A palm-sized indoor quadcopter needs a belly that closes its underside and carries its battery. Millimetres: x right, y forward from the craft's centre, z above the floor.

- Frame rim at z 11.5, through (0, 22.4), (±14.5, 0), (±10.9, −14.6), (±4.5, −24.8).
- Four diagonal arms: 12 wide at radius 13.5, 6.8 at 16.8, 5.8 from 19; closed below from radius 18.7, undersides at z 8.3; pockets 1.6 × 2.7 at radius 23.2; wire channels 3.6 wide, floor z 9.6.
- Screws from below, 1.2 with 2.3 heads: radius 20.6, 0.5 aside, in each arm; one at (0, 19) into a post ending at z 11.5.
- Battery 20 × 7 × 29, 7.2 g, enters from the tail under a roof at z 12.1; front at y 12.1, backed by foam 12 × 4, squeezed to 2.1.
- Behind it, a connector 8.2 high springs past a catch at z 12.1.
- Ground clearance 2.5; falls of 1.5 m; 100,000 a year.

The battery sets the inside and the arms set the fixings. I mould the bowl in ABS, parted mainly at its rim, with 1 mm walls.

The floor's top is at z 4.4, which leaves 7.7 mm under the roof for a 7 mm cell that may swell. The floor is 1.4 mm thick, so the belly clears the ground by 3 mm. The tail's lip has to flex: the connector needs 8.2 mm and the catch leaves 7.7 mm.

Unbroken rails stand 21 mm apart, 0.5 mm clear of the cell on each side, and are cored where thickest. A wall at y 14.2 backs the foam, and a step at y 13 stops the cell if the foam gives way.

Four 1.6 mm lugs lap under the arms. A key on each, 1.5 × 2.6 mm, enters the arm's pocket with 0.1 mm play, so it locates the body and shares a landing's pull with the screw. The nose screw sits in a well, under a 1.1 mm seat. Wavy slots and side windows open the belly.

The part in build123d (millimetres):

```python
"""Lower body."""

import math
from functools import cache
from build123d import *

ARM_ANGLES = (135, 45, -45, -135)  # front left, front right, rear right, rear left
BELLY_Z = 3
ARM_BOTTOM_Z = 8.3
SPLIT_Z = 11.5  # the frame lies above, motor covers and lower body below
ARM_TOP_Z = 13.5
DECK_Z = 14.4
WALL = 1
DRAFT = 1
LEAD_IN = 0.3
THROUGH, OVERRUN = 60, 4  # lengths of cuts that run right through, or out of a face
CLEAR_D = 1.35
HEAD_ROOM_D = 2.6
SPOTFACE = 0.3
ROOT_SCREW_X = 20.6
NOSE_SCREW_Y = 19
SCREW_OFFSET = 0.5  # the arm's screws stand aside, to leave a lane for the leads
EAR_D, EAR_T = 3.3, 1.1
LUG_ROOT_W, LUG_W, LUG_T, LUG_END_X, LUG_SPOTFACE = 5.5, 4.4, 1.6, 24.6, 0.4
KEY_X = 23.2
KEY_L = 1.5
KEY_W = 2.6
KEY_H = 1.2
BODY_PLAN = [(0, 22.4), (5.9, 20.3), (9.9, 16.3), (12.6, 11.2), (14.2, 4.5), (14.5, 0), (14, -6), (12.4, -11.5), (10.9, -14.6), (4.5, -24.8)]
BELLY_PLAN = [(0, 21.8), (5.2, 19.6), (9.2, 15.8), (11.5, 11.2), (11.9, 4.5), (12, 0), (11.9, -6), (11.5, -11.5), (9.9, -14.6), (4.1, -21)]
BELLY_BEVEL = 0.5
NOSE_STEP_Y, NOSE_STEP_RUN, NOSE_STEP_H = 13.4, 1.4, 2
TAIL_NOTCH = [(0, -20), (2.1, -20), (3.4, -22.6), (0, -22.6)]
VENT_WAVE, VENT_W = [(0, 9.6), (5, 8.5), (9.1, 9.1)], 3.2  # middle line and width of the two wavy belly slots
SIDE_VENT = [(5.6, -2), (9.5, -3.4), (9.5, 3.4), (5.6, 2)]
NOSE_TUBE_D = 4.6
CELL_W = 20
CELL_FRONT_Y = 12.1  # the rear corners stand out of the tail, where a fingertip pushes them
FLOOR_T = 1.4  # the tail's lip hangs on the two necks beside the rear slot
FLOOR_Z = BELLY_Z + FLOOR_T
BAY_W = CELL_W + 1
BAY_MOUTH_Y = -12.7
BAY_FLARE = 0.5
BAY_FLARE_Y = -14.6
RAIL_Z, RAIL_CORE_L, RAIL_CORE_Z = 8.2, 9, 6.4  # an unbroken rail along each side of the bay, cored out at its thickest
STOP_Y, STOP_W, STOP_TOP_Z = 13, 14, 10.8  # the step that stops the cell, and the wall on it that carries the foam
PAD_H = 4
PAD_T = 3
PAD_SQUEEZE = 0.9
PAD_Y, PAD_Z = CELL_FRONT_Y + PAD_T - PAD_SQUEEZE, STOP_TOP_Z - LEAD_IN - PAD_H / 2
ARM_W = 5.8
ARM_FACET = 3.2
ARM_ROWS = [(13.5, 6, 14.2, 3.6), (16.8, 3.4, 14.2, 1.9), (19, ARM_W / 2, ARM_TOP_Z, ARM_FACET / 2), (33.2, ARM_W / 2, ARM_TOP_Z, ARM_FACET / 2),
            (36.2, ARM_W / 2, 14.8, 1.2), (37.8, ARM_W / 2, 17.6, 1.6), (38.7, ARM_W / 2, 23.2, 1.9), (40.6, ARM_W / 2, 23.2, 1.9)]
CHANNEL_W, CHANNEL_FLOOR_Z = 3.6, ARM_BOTTOM_Z + SPOTFACE + WALL
COVER_START_X, COVER_GAP = 18.7, 0.2
TAPER = math.tan(math.radians(DRAFT))
UP = (Align.CENTER, Align.CENTER, Align.MIN)
DOWN = (Align.CENTER, Align.CENTER, Align.MAX)


def on_arms():
    return Locations(*[Rot(0, 0, angle) for angle in ARM_ANGLES])


def both_sides(half):
    """A closed outline from its right half."""
    return [*(p for p in half if p[0]), *((-x, y) for x, y in reversed(half) if x)]


def polygon(points, plane=Plane.XY):
    with BuildSketch(plane) as sketch:
        with BuildLine():
            Polyline(*points, close=True)
        make_face()
    return sketch.sketch


def plan(half, z, inset=0):
    """The body's plan at level z, drawn in by inset: a curve round the nose and three straight sides at the tail."""
    chain = [Vector(p) for p in ((-half[1][0], half[1][1]), *half, (-half[-1][0], half[-1][1]))]
    normals = [(b - a).normalized().cross(Vector(0, 0, 1)) for a, b in zip(chain, chain[1:])]
    right = [p + (m + n) * (inset / (1 + m.dot(n))) for p, m, n in zip(chain[1:], normals, normals[1:])]
    left = [Vector(-p.X, p.Y) for p in right]
    with BuildSketch(Plane.XY.offset(z)) as sketch:
        with BuildLine():
            Spline(*left[-2:0:-1], *right[:-1])
            Polyline(right[-2], right[-1], left[-1], left[-2])
        make_face()
    return sketch.sketch


def post(d, z0, z1):
    """A round boss that stands on level z0 and narrows with draft to the diameter d at z1."""
    wide = d / 2 + TAPER * abs(z1 - z0)
    with BuildPart() as boss:
        revolve(polygon([(0, z0), (wide, z0), (d / 2, z1), (0, z1)], Plane.XZ), Axis.Z)
    return boss.part


def bay_way(z0, z1, taper=0):
    """The cell's way in through the tail between two levels, with a lead-in at each side."""
    side = lambda half: [(half, 0), (half, BAY_FLARE_Y), (half + BAY_FLARE, BAY_FLARE_Y - BAY_FLARE), (half + BAY_FLARE, -THROUGH)]
    with BuildPart() as way:
        loft([polygon(both_sides(side(BAY_W / 2 + taper * (z - z0))), Plane.XY.offset(z)) for z in (z0, z1)], ruled=True)
    return way.part


def trough(side_view, width, top=SPLIT_Z):
    """A beam under the split with this side view and drafted flanks."""
    flanks = [(width / 2 + 2 * TAPER * (z - SPLIT_Z), z) for z in (0, top)]
    with BuildPart() as beam:
        extrude(polygon([(side_view[0][0], top), *side_view, (side_view[-1][0], top)], Plane.XZ), width, both=True)
        extrude(polygon(both_sides(flanks), Plane.YZ), THROUGH, both=True, mode=Mode.INTERSECT)
    return beam.part


def hull(inset, z0, z1):
    """The lower body's bowl between two levels, drawn in by inset."""
    sections = []
    for z in (z0, (z0 + z1) / 2, z1):
        share = (z - BELLY_Z) / (SPLIT_Z - BELLY_Z)
        share += 0.6 * share * (1 - share)  # the flanks bulge
        sections.append(plan([(a + (c - a) * share, b + (d - b) * share) for (a, b), (c, d) in zip(BELLY_PLAN, BODY_PLAN)], z, inset))
    with BuildPart() as bowl:
        loft(sections)
    return bowl.part


def arm_stub():
    """The lower half of an arm's flared root, and the lug that laps under the motor cover."""
    flare = [(x, half) for x, half, _, _ in ARM_ROWS[:2]] + [(COVER_START_X - COVER_GAP, ARM_W / 2 + 0.1)]
    lean = 2 * TAPER * (SPLIT_Z - ARM_BOTTOM_Z)
    with BuildPart() as stub:
        loft([polygon([(x, y - less) for x, y in flare] + [(x, less - y) for x, y in reversed(flare)], Plane.XY.offset(z)) for z, less in ((ARM_BOTTOM_Z, lean), (SPLIT_Z, 0))], ruled=True)
        with BuildSketch(Plane.XY.offset(ARM_BOTTOM_Z)):
            with BuildLine():
                end = ThreePointArc((LUG_END_X - LUG_W / 2, LUG_W / 2), (LUG_END_X, 0), (LUG_END_X - LUG_W / 2, -LUG_W / 2))
                Polyline(end @ 1, (flare[2][0], -LUG_ROOT_W / 2), (flare[0][0], -LUG_ROOT_W / 2), (flare[0][0], LUG_ROOT_W / 2), (flare[2][0], LUG_ROOT_W / 2), end @ 0)
            make_face()
        extrude(amount=LUG_T, dir=(0, 0, -1), taper=2 * DRAFT)
        with BuildPart(Plane.XY.offset(ARM_BOTTOM_Z)) as key:
            with Locations((KEY_X, 0)):
                Box(KEY_L, KEY_W, KEY_H, align=UP)
            chamfer(key.edges().group_by(Axis.Z)[-1], LEAD_IN)
        with Locations(Pos(ROOT_SCREW_X, SCREW_OFFSET, ARM_BOTTOM_Z - LUG_T) * Rot(180, 0, 0)):
            CounterBoreHole(CLEAR_D / 2, HEAD_ROOM_D / 2, LUG_SPOTFACE, LUG_T)
    return stub.part


def stub_channel():
    return trough([(ARM_ROWS[0][0], CHANNEL_FLOOR_Z), (COVER_START_X + WALL, CHANNEL_FLOOR_Z)], CHANNEL_W, SPLIT_Z + WALL)


def mouth_corners():
    """The bay's side walls end square under the rear arms."""
    with BuildPart() as corners:
        with Locations((BAY_W / 2, BAY_MOUTH_Y, 0)):
            Box(BAY_W, BAY_W, ARM_BOTTOM_Z - LUG_T, align=(Align.MIN, Align.MAX, Align.MIN))
        mirror(about=Plane.YZ)
    return corners.part


def nose_step(y, run, z):
    """What lies under the raised floor of the nose."""
    with BuildPart() as step:
        extrude(polygon([(y, 0), (y, z), (y + run, z + NOSE_STEP_H), (THROUGH, z + NOSE_STEP_H), (THROUGH, 0)], Plane.YZ), THROUGH, both=True)
    return step.part


def rail_stock():
    """What is left standing of the bowl's room on each side of the cell."""
    x, rise = BAY_W / 2, RAIL_Z - FLOOR_Z
    side = [(x, BELLY_Z), (x, FLOOR_Z), (x + TAPER * rise, RAIL_Z), (BAY_W, RAIL_Z), (BAY_W, BELLY_Z)]
    with BuildPart() as rails:
        extrude(polygon(side, Plane.XZ), THROUGH, both=True)
        with BuildSketch(Plane.XY.offset(RAIL_CORE_Z)):
            with Locations((x + 1.4 * WALL, 0)):
                SlotOverall(RAIL_CORE_L, WALL, rotation=90)
        extrude(amount=OVERRUN, mode=Mode.SUBTRACT)
        mirror(about=Plane.YZ)
    return rails.part


def belly_bevel():
    """What the bevel takes off the belly's edge."""
    with BuildPart() as waste:
        with Locations((0, 0, BELLY_Z - BELLY_BEVEL)):
            Box(THROUGH, THROUGH, 3 * BELLY_BEVEL, align=UP)
        loft([plan(BELLY_PLAN, BELLY_Z - BELLY_BEVEL, 2 * BELLY_BEVEL), plan(BELLY_PLAN, BELLY_Z + 2 * BELLY_BEVEL, -2 * BELLY_BEVEL)], mode=Mode.SUBTRACT)
    return waste.part


@cache
def make_lower_body():
    with BuildPart() as body:
        add(hull(0, BELLY_Z, SPLIT_Z))
        add(belly_bevel(), mode=Mode.SUBTRACT)
        with on_arms():
            add(arm_stub())
        add(nose_step(NOSE_STEP_Y, NOSE_STEP_RUN, BELLY_Z), mode=Mode.SUBTRACT)
        add(hull(WALL, FLOOR_Z, SPLIT_Z + LEAD_IN) - nose_step(STOP_Y, TAPER * NOSE_STEP_H, FLOOR_Z) - rail_stock(), mode=Mode.SUBTRACT)
        add(bay_way(FLOOR_Z, DECK_Z, TAPER), mode=Mode.SUBTRACT)
        add(mouth_corners(), mode=Mode.SUBTRACT)
        with on_arms():
            add(stub_channel(), mode=Mode.SUBTRACT)
        # wall for the foam
        foot = FLOOR_Z + NOSE_STEP_H
        face = lambda z: (PAD_Y + TAPER * 0.6 * (z - PAD_Z), z)
        wall = [face(foot), (PAD_Y + WALL + 2 * TAPER * (STOP_TOP_Z - foot), foot), (PAD_Y + WALL, STOP_TOP_Z), face(STOP_TOP_Z)]
        extrude(polygon(wall, Plane.YZ), STOP_W / 2, both=True)
        # well for the nose screw, tied to the nose by a rib
        nose_floor = BELLY_Z + NOSE_STEP_H
        with Locations((0, NOSE_SCREW_Y)):
            add(post(NOSE_TUBE_D, nose_floor + WALL / 2, SPLIT_Z))
            add(post(HEAD_ROOM_D, nose_floor, SPLIT_Z - EAR_T), mode=Mode.SUBTRACT)
        with Locations((0, NOSE_SCREW_Y + NOSE_TUBE_D / 2, SPLIT_Z)):
            Box(EAR_D, 2 * LEAD_IN + WALL, SPLIT_Z - nose_floor - WALL / 2, align=DOWN)
        with Locations((0, NOSE_SCREW_Y, SPLIT_Z)):
            Hole(CLEAR_D / 2)
        # two wavy slots and two side windows in the belly, and the notch between the tail's horns
        with BuildSketch(Plane.XY.offset(BELLY_Z)):
            with BuildLine():
                wave = [(-x, y) for x, y in VENT_WAVE[:0:-1]] + VENT_WAVE
                front = Spline(*[(x, y + VENT_W / 2) for x, y in wave])
                back = Spline(*[(x, y - VENT_W / 2) for x, y in wave])
                Line(front @ 0, back @ 0)
                Line(front @ 1, back @ 1)
            make_face()
            mirror(about=Plane.XZ)
            Polygon(*SIDE_VENT, align=None)
            Polygon(*[(-x, -y) for x, y in SIDE_VENT], align=None)
            Polygon(*both_sides(TAIL_NOTCH)[::-1], align=None)
        extrude(amount=FLOOR_T, dir=(0, 0, 1), mode=Mode.SUBTRACT)
    return body.part


result = make_lower_body()
```
